- Stiffens the level part of a thin sheet on a robot's back, on which other robots stand.
- The sheet is 0.5 mm PET, 120 mm wide. Measured from the rear axle, it is level from x −10 to x 115, with its underside at z 33 mm.
- Rear posts, 5.5 mm across, touch the sheet directly at (−7, ±18).
- Front posts at (84, ±26) end at z 32.5 mm; their 2 mm screws pass through both layers.
- Front wheels turn below, at x 100, and reach z 27 mm. The sheet must not sag onto them.
- Load: about 3.5 N from the front axle of the robots above, at x 100 when parked and up to x 115 at the end of their travel.
- Indoors; 20 a year.

The load stands 16 mm ahead of the front posts, and up to 31 mm at the end of travel, on a free overhang above the wheels. Stiffness grows with the cube of thickness, so a second 0.5 mm layer, glued over its whole face, makes the sheet eight times as stiff. It also fills the gap over the front posts exactly.

It is cut by laser from the same PET as the sheet, so there is no second material to buy, and both layers stretch alike with warmth.

The piece is a plain rectangle, 118 x 120 mm. It runs from the sheet's front edge to x −3, just over 1 mm short of the rear posts, so the bend behind them stays thin and springy. Two 2.4 mm holes pass the front screws. Unloaded, the wheels have 5.5 mm of clearance.

CAD program (build123d, mm):

```python
"""Backing doubler. In the robot's x and y."""

from build123d import *

TRACK = 90  # of the wheels, and of the racks: two toothed strips glued on top of the sheet, for the wheels of the robot above
RACK_W = 30
BACKING_T = 0.5
BACKING_FRONT = 115
DOUBLER_L = 118  # a second layer of the same clear sheet stiffens the level, and keeps the overhanging nose off the front wheels
REAR_POSTS, FRONT_POSTS = ([(x, -y), (x, y)] for x, y in ((-7, 18), (84, 26)))
M2_CLEAR = 2.4
BACKING_W = TRACK + RACK_W

with BuildPart() as sheet:
    with BuildSketch():
        with Locations((BACKING_FRONT - DOUBLER_L / 2, 0)):
            Rectangle(DOUBLER_L, BACKING_W)
        with Locations(*FRONT_POSTS):
            Circle(M2_CLEAR / 2, mode=Mode.SUBTRACT)
    extrude(amount=BACKING_T)

result = sheet.part
```
